- Left half of the cone behind a drone's pusher propeller. It closes over two rudder servos.
- Datum: centre plane; y aft from the body's seam; z up from the chine.
- A spinner of 119 mm diameter turns ahead of it and ends at y 1083.
- A fixed 22 mm spindle at z −95 ends at y 1145. On it sits a 26 mm wide metal block that takes the landing leg's load.
- Hinge lines: up from y 1302, z −34, leaning 48.5° aft; down from y 1195, z −156, leaning 23.3° aft. A servo of 15 × 35 × 30 mm lies on each, its output 40 mm inside.
- An 11 mm coupler on each output turns a 5 mm rudder shaft; the upper coupler is 14 mm long, the lower one 23 mm. The lower rudder hangs on its coupler, which the cone has to keep on the output.
- The servos' leads come through the spindle's 18 mm bore.
- Fin spars: 10 mm, 70 ahead of the upper hinge; 15.8 mm, 36 ahead of the lower.
- The right half has M3 threads, 13 mm beyond the centre plane, at (y, z) 1099, −95; 1125, −95; 1112, −56; 1225, −66; 1236, −128; 1318, −96.
- Servo reaction: 2 N m.
- 60 a year.

With the leg's load in the metal block, this half has to hold its shape, help to carry the upper fin, locate the servos and be easy to remove. The servos lie at two odd angles, so their seats are simplest to print: I sinter shell, seats and fin roots as one piece of PA12. The outer wall is 1.1 mm. Inside, half sockets fit the spindle, the block and both spars, and 1.5 mm walls cradle each servo with 0.1 mm of play, so its reaction goes into the cone without brackets. The split at the centre plane lets everything be laid in from the side. Six sleeves take M3 × 35 screws, with their heads sunk to 18 mm from the centre plane. Two of these screws cross the spindle and stop the cone from sliding or turning.

The part in CadQuery (millimetres):

```python
"""Left tail cone."""

import math
import cadquery as cq

CLEAR = {2: 2.4, 3: 3.4, 4: 4.5, 5: 5.5}  # clearance holes
TAIL_Y = 975
FAIRING_WALL = 1.1
PUSHER_Z = -95
PUSH_DECK = (-24, -21)
SPINDLE = [(11, -105), (14, -105), (14, PUSH_DECK[0]), (12.49, PUSH_DECK[0]), (12.49, 108), (10.98, 108), (10.98, 170), (9, 170), (9, -34), (11, -38)]
SPINDLE_SCREWS_Z = (124, 150)
CONE = [(1086, -59, 59, -154, -36, 2, -95), (1150, -55, 55, -152, -38, 2, -95), (1230, -45, 45, -146, -43, 2.1, -95), (1300, -32, 32, -134, -51, 2.1, -95),
        (1340, -20, 20, -121, -67, 2.1, -97), (1362, -8, 8, -110, -88, 2, -99)]
CONE_SCREWS = [*((TAIL_Y + z, PUSHER_Z) for z in SPINDLE_SCREWS_Z), (1112, -56), (1225, -66), (1236, -128), (1318, -96)]  # y, z
UPPER_FIN = dict(y=1302, z=-34, down=False, sweep=48.5, height=150, root=182, tip=106, root_t=22, tip_t=16,
                 spar_d=10, spar_ahead=70, spar_in=42)  # hinge at the root; chords ahead of the hinge
LOWER_FIN = dict(y=1195, z=-156, down=True, sweep=23.3, height=284, root=97, tip=62, root_t=25, tip_t=22,
                 spar_d=15.8, spar_ahead=36, spar_in=48)
KNUCKLE = (26, 28, 39)
KNUCKLE_BOSS = (21, 54, 16)
RUDDER_R = 6
RUDDER_PIN = 5
TAIL_SERVO_DEPTH = 40
COUPLER_D = 11
COUPLER_L = (14, 23)
SHAFT_SWING = 7


def sin(angle):
    return math.sin(math.radians(angle))


def cos(angle):
    return math.cos(math.radians(angle))


def tan(angle):
    return math.tan(math.radians(angle))


def block(x=(-500, 500), y=(-1100, 1700), z=(-600, 600)):
    return cq.Solid.makeBox(x[1] - x[0], y[1] - y[0], z[1] - z[0], cq.Vector(x[0], y[0], z[0]))


def rod(a, b, d):
    a, b = cq.Vector(*a), cq.Vector(*b)
    return cq.Solid.makeCylinder(d / 2, (b - a).Length, a, b - a)


def between(rows, x):
    """The row at x, on curves that pass through the given rows and never overshoot them."""
    rates = [[(v - u) / (b[0] - a[0]) for u, v in zip(a, b)] for a, b in zip(rows, rows[1:])]
    slopes = [rates[0], *([2 * p * q / (p + q) if p * q > 0 else 0 for p, q in zip(a, b)] for a, b in zip(rates, rates[1:])), rates[-1]]
    k = min(max(sum(r[0] <= x for r in rows) - 1, 0), len(rows) - 2)
    h = rows[k + 1][0] - rows[k][0]
    t = (x - rows[k][0]) / h
    return [(1 + 2 * t) * (1 - t) ** 2 * a + t * (1 - t) ** 2 * h * p + t * t * (3 - 2 * t) * b + t * t * (t - 1) * h * q
            for a, b, p, q in zip(rows[k], rows[k + 1], slopes[k], slopes[k + 1])]


def evenly(fine, count):
    """Points at even steps along a finely divided curve."""
    run = [0]
    for a, b in zip(fine, fine[1:]):
        run.append(run[-1] + (b - a).Length)
    points = [fine[0]]
    for k in range(1, count):
        s = run[-1] * k / count
        i = sum(r <= s for r in run) - 1
        points.append(fine[i] + (fine[i + 1] - fine[i]) * ((s - run[i]) / (run[i + 1] - run[i])))
    return [*points, fine[-1]]


def quadrant(power, steps=120):
    """A quarter of a full ellipse, from (1, 0) to (0, 1)."""
    return [(abs(cos(90 * k / steps)) ** (2 / power) * (k < steps), sin(90 * k / steps) ** (2 / power)) for k in range(steps + 1)]


def curve(points, start=None, end=None):
    ends = None
    if start:
        ends = [cq.Vector(*start).normalized() * (points[1] - points[0]).Length, cq.Vector(*end).normalized() * (points[-1] - points[-2]).Length]
    return cq.Edge.makeSpline(points, tangents=ends, parameters=[float(k) for k in range(len(points))], scale=False)


def sculpt(rows, wall=0.0, start=0.0, end=0.0, count=12):
    """A smooth solid along Y through fairing rows; with wall, the room inside it, which stops start and end short of its ends."""
    first, last, wires = rows[0][0] + start, rows[-1][0] - end, []
    for k in range(count):
        y = first + (last - first) * k / (count - 1)
        row, next_row = between(rows, y), between(rows, y + 1)
        x0, x1, z0, z1 = (row[i] + wall * math.hypot(1, next_row[i] - row[i]) * (1 if i % 2 else -1) for i in range(1, 5))
        power, mid = row[5:]
        half = [*quadrant(power), *((-c, s) for c, s in quadrant(power)[-2::-1])]
        arcs = []
        for high in (z1 - mid, z0 - mid):
            fine = [cq.Vector(-(x1 - x0) / 2 * c, y, mid + high * s) for c, s in half]
            arcs.append(curve(evenly(fine, 10), (0, 0, high), (0, 0, -high)))
        wires.append(cq.Wire.assembleEdges(arcs))
    return cq.Solid.makeLoft(wires)


TAIL_SERVO = dict(width=15, back=8, front=27, below=24, above=6, lug=5)
KNUCKLE_Y = LOWER_FIN["y"] - LOWER_FIN["spar_ahead"] + (LOWER_FIN["z"] - PUSHER_Z) * tan(LOWER_FIN["sweep"])  # where the leg's axis meets the spindle's


def turn(axis, angle):
    return cq.Location(cq.Vector(0, 0, 0), cq.Vector(*axis), angle)


def fin_place(fin):
    return cq.Location(cq.Vector(0, fin["y"], fin["z"])) * turn((0, 1, 0), 180 if fin["down"] else 0)


def fin_section(fin, h):
    """The fin at height h, up to the rudder."""
    hinge, share = h * tan(fin["sweep"]), h / fin["height"]
    nose = hinge - fin["root"] - (fin["tip"] - fin["root"]) * share
    rear = hinge - 2.5 / cos(fin["sweep"])
    half, lip = (fin["root_t"] + (fin["tip_t"] - fin["root_t"]) * share) / 2, RUDDER_R + 1.6
    side = [cq.Vector(x, nose + (rear - nose) * u, h)
            for u, x in ((1, lip), (0.66, 0.6 * half + 0.4 * lip), (0.36, half), (0.14, 0.8 * half), (0.035, 0.44 * half))]
    points = [*side, cq.Vector(0, nose, h), *(cq.Vector(-p.x, p.y, h) for p in side[::-1])]
    return cq.Wire.assembleEdges([curve(points), cq.Edge.makeLine(points[-1], points[0])])


def along_hinge(fin, z0, z1, d, ahead=0):
    a, b = ((0, z * sin(fin["sweep"]) - ahead, z * cos(fin["sweep"])) for z in (z0, z1))
    return rod(a, b, d)


def tail_servo_place(fin):
    """On the hinge line, the case lying aft."""
    depth = cq.Location(cq.Vector(0, 0, -TAIL_SERVO_DEPTH - TAIL_SERVO["above"]))
    return fin_place(fin) * turn((1, 0, 0), -fin["sweep"]) * depth * turn((0, 0, 1), 180)


KNUCKLE_REAR = TAIL_Y + SPINDLE[6][1] - KNUCKLE_Y


def knuckle(play):
    """The block around the spindle's end, with the boss for the leg."""
    (width, high, length), (thick, reach, _) = KNUCKLE, KNUCKLE_BOSS
    plane = cq.Workplane("YZ", origin=(-width / 2 - play, KNUCKLE_Y, PUSHER_Z))
    boss = (
        plane.transformed(rotate=(0, 0, LOWER_FIN["sweep"]))
        .center(0, -(reach + play) / 2)
        .rect(thick + 2 * play, reach + play)
        .extrude(width + 2 * play)
    )
    return (
        plane.center(KNUCKLE_REAR - length / 2, 0)
        .rect(length + 2 * play, high + 2 * play)
        .extrude(width + 2 * play)
        .union(boss)
        .edges("|X")
        .edges(cq.selectors.NearestToPointSelector((0, KNUCKLE_Y - 5, PUSHER_Z - high / 2)))
        .fillet(6.5 - play)
        .val()
    )


HEAD_SEAT = 18  # where the screws' heads lie
COUPLER_ROOMS = (COUPLER_L[0] + 6, COUPLER_L[1] + 1)  # the upper coupler slides off its spline; a shoulder keeps the lower one on, with the rudder that hangs on it


def axis(y0, y1, d):
    return rod((0, y0, PUSHER_Z), (0, y1, PUSHER_Z), d)


def cradle(more):
    s = TAIL_SERVO
    return block((-s["width"] / 2 - more, s["width"] / 2 + more), (-s["front"] - more, s["back"] + more), (-s["below"] - more, s["above"] + more))


def lugs(more):
    s = TAIL_SERVO
    return block((-s["width"] / 2 - more + 1, s["width"] / 2 + more - 1), (-s["front"] - s["lug"] - more, s["back"] + s["lug"] + more), (-more, 2.5 + more))


def tail_cone():
    """A shell with the sockets for spindle, knuckle and spars, the fins' roots, and a cradle for each servo."""
    fins, s = (UPPER_FIN, LOWER_FIN), TAIL_SERVO
    front, end = CONE[0][0], TAIL_Y + SPINDLE[6][1]
    solid = [axis(front, end, 27), knuckle(1.6), block(y=(end - 8, end - 6.6)), *(rod((-70, y, z), (70, y, z), 9.6) for y, z in CONE_SCREWS)]
    for fin in fins:
        at, servo = fin_place(fin), tail_servo_place(fin)
        solid += [
            along_hinge(fin, -fin["spar_in"] - 2, 20, fin["spar_d"] + 5, fin["spar_ahead"]).moved(at),
            along_hinge(fin, -TAIL_SERVO_DEPTH, 20, COUPLER_D + 3.8).moved(at),
            cradle(1.6).moved(servo),
            lugs(1.6).moved(servo),
            rod((-70, -s["front"] / 2, -s["below"] / 2), (70, -s["front"] / 2, -s["below"] / 2), 6).moved(servo),
        ]

    part = cq.Workplane(obj=sculpt(CONE))
    for fin in fins:
        at = fin_place(fin)
        root = cq.Solid.makeLoft([fin_section(fin, h) for h in (-19, 0)], True)
        tube = along_hinge(fin, -TAIL_SERVO_DEPTH + 4, 20, COUPLER_D + 3.6).intersect(block(z=(-100, 0)))
        part = part.union(root.moved(at)).union(tube.moved(at))
    part = part.cut(sculpt(CONE, FAIRING_WALL, 2.5, 4).cut(*solid))

    part = (
        part.cut(axis(front, end, 2 * SPINDLE[5][0] + 0.1))
        .cut(knuckle(0.15))
        .cut(axis(front, end + 8, 2 * SPINDLE[7][0]))
    )
    for fin, room, bore in zip(fins, COUPLER_ROOMS, (RUDDER_PIN + 0.6, SHAFT_SWING)):
        at, servo = fin_place(fin), tail_servo_place(fin)
        part = (
            part.cut(along_hinge(fin, -fin["spar_in"] - 0.2, 30, fin["spar_d"] + 0.2, fin["spar_ahead"]).moved(at))
            .cut(along_hinge(fin, -TAIL_SERVO_DEPTH, 30, bore).moved(at))
            .cut(along_hinge(fin, -TAIL_SERVO_DEPTH - 1, room - TAIL_SERVO_DEPTH, COUPLER_D + 1.2).moved(at))
            .cut(cradle(0.1).moved(servo))
            .cut(lugs(0.1).moved(servo))
            .cut(rod((0, -4, -s["below"] - 3), (0, -4, -s["below"]), 8).moved(servo))
        )
    for y, z in CONE_SCREWS:
        part = part.cut(rod((-70, y, z), (70, y, z), CLEAR[3]))
    return part


def make_left_half():
    """The left half takes the screws' heads."""
    part = tail_cone().intersect(block(x=(0.05, 100)))
    for y, z in CONE_SCREWS:
        part = part.cut(rod((HEAD_SEAT, y, z), (70, y, z), 6.6))
    return part


result = make_left_half()
```
